- The catch wheel of a robot joint's safety brake: a pin drops into its path and stops the motor.
- Datum: the housing's rear wall and the motor axis.
- Sits loose on a 19.95 mm shaft, clamped with 1000 N between a friction land of 37 to 42 mm diameter, 2 mm above the wall, and a 42 mm washer on top.
- It must slip between them at 5.9 N·m.
- Pin: 45 mm from the axis, 4.8 mm stem with a 10 mm collar. Raised, the collar's underside is 4.2 mm above the wall; it drops 2.5 mm.
- The pin's bush stands 1 mm above the wall.
- The motor may turn 60° at most before it is caught, and runs at up to 2,000 rpm.
- 8,000 needed yearly.

The clutch limits the rotor's torque, but the wheel's own mass hits the pin unprotected, so the wheel must be light and tough. It is blanked from 1.5 mm spring steel in a compound die, which cuts bore and outline together. It clears the bush by 1 mm and the raised collar by 0.7 mm.

Six spokes give the 60° limit. They end 42 mm from the axis, 0.6 mm short of the stem and 2 mm under the collar's edge. At 5.9 N·m the collar pushes a spoke sideways with about 143 N.

Each spoke tapers from 10 mm at the hub to 4 mm at the tip, which keeps the bending stress nearly even, near 115 MPa. Radii of 2 mm ease the roots.

The blow is far harder than this steady push. At 2,000 rpm the wheel's 13.4 kg·mm² carry 0.29 J; if one spoke alone took that up, with the clutch still driving, it would see about 1,700 N and 1,400 MPa. Soft strip would bend, so the wheel must be hardened and tempered to about 48 HRC after blanking, and kept flat.

The hub is 42.4 mm across, just covering the friction faces. The plain 20.1 mm bore lets it slip round the shaft.

The part in CadQuery (millimetres):

```python
"""Large star wheel. A small hub with tapered spokes: light, and springy when the pin stops it.
z = 0 is its underside, 2 mm above the housing's rear wall."""

import math
import cadquery as cq

STAR_T = 1.5
STAR_TEETH, STAR_TIP, STAR_ROOT, STAR_BORE_R = 6, 4, 11, 10.05
PIN_STEM_R = 2.4

pin_r = 45  # circle of the brake pin
clutch = 40  # diameter of the brake's disc spring

hub, tip = clutch / 2 + 1.2, pin_r - PIN_STEM_R - 0.6
spoke = (
    cq.Workplane("XY")
    .polyline([(hub - 3, -STAR_ROOT / 2), (tip, -STAR_TIP / 2), (tip, STAR_TIP / 2), (hub - 3, STAR_ROOT / 2)])
    .close()
    .extrude(STAR_T)
    .edges("|Z and >X")
    .fillet(1)
)

star = cq.Workplane("XY").circle(hub).extrude(STAR_T)
for k in range(STAR_TEETH):
    star = star.union(spoke.rotate((0, 0, 0), (0, 0, 1), 30 + k * 360 / STAR_TEETH))

# roots of the spokes
star = (
    star.edges("|Z")
    .filter(lambda e: abs(math.hypot(e.Center().x, e.Center().y) - hub) < 0.01 and abs(e.Center().y) > 1)
    .fillet(2)
)

result = star.cut(cq.Workplane("XY").circle(STAR_BORE_R).extrude(STAR_T))
```
